An M8 bolt clamps a plastic robotic hand to its plastic wrist with about 750 N, across an open window 22.5 mm wide. This part carries the clamping force over the window, so that the lugs on either side aren't bent inward. The bolt hole in the left face opens to 9.2 mm at its mouth; the one in the right face is 8.4 mm. Ten lines of 0.8 mm pass the bolt, five before it and five behind, on their way to holes 7 mm above its axis and 4.7 mm to each side of it; the nearest holes lie 2.3 mm from the left face and 5 mm from the right. The lines rub here whenever a finger moves. 20 pieces a year, used in dry rooms.

Two needs pull against each other: a wide seat on soft plastic, and a slim middle for the lines. A plain 10 mm tube would touch the left lug on only 12 mm² round the widened hole, at 62 MPa. Flanges of 13 mm raise that to 54 mm² and bring the pressure down to 14 MPa.

The flanges are 1.5 mm thick, so they end before the first line. Between them the waist is 10 mm. With an 8.2 mm bore its wall is 0.9 mm, and in steel it carries 750 N / 25.7 mm² = 29 MPa.

It is turned from free-cutting bar, grooved, drilled, parted, and faced to 22.5 mm in a second set-up, since its length decides whether the lugs bend. Turning also leaves a smooth waist for the lines. The outer edges are broken by 0.3 mm, and the piece is tumbled and blackened.

CAD program (build123d, mm):

```python
"""Wrist spacer. It takes the wrist bolt's pull across the window, so that ears and lugs are squeezed and not bent; the lines pass its waist."""

from build123d import *

ADD = Mode.ADD
CUT = Mode.SUBTRACT
CLEVIS_EARS = [(-22, -16), (13.5, 19.5)]
SPACER_D, SPACER_BORE, SPACER_FLANGE_D, SPACER_FLANGE_T, SPACER_EDGE = 10, 8.2, 13, 1.5, 0.3  # on the wrist bolt, between the left lug and the right ear
PALM_LUGS = [(-16, -9), (19.5, 26)]
SPACER_L = CLEVIS_EARS[1][0] - PALM_LUGS[0][1]


def rod(start, end, d, mode=ADD, end_d=None):
    """A cylinder from start to end, or a cone if end_d is given."""
    run = Vector(end) - Vector(start)
    with Locations(Plane(origin=start, z_dir=run)):
        base = (Align.CENTER, Align.CENTER, Align.MIN)
        if end_d is None:
            Cylinder(d / 2, run.length, align=base, mode=mode)
        else:
            Cone(d / 2, end_d / 2, run.length, align=base, mode=mode)


with BuildPart() as spacer:
    rod((0, 0, 0), (0, 0, SPACER_L), SPACER_D)
    for z in (0, SPACER_L - SPACER_FLANGE_T):
        rod((0, 0, z), (0, 0, z + SPACER_FLANGE_T), SPACER_FLANGE_D)
    for end in (0, -1):
        chamfer(spacer.faces().sort_by(Axis.Z)[end].edges(), SPACER_EDGE)
    rod((0, 0, 0), (0, 0, SPACER_L), SPACER_BORE, CUT)

result = spacer.part
```
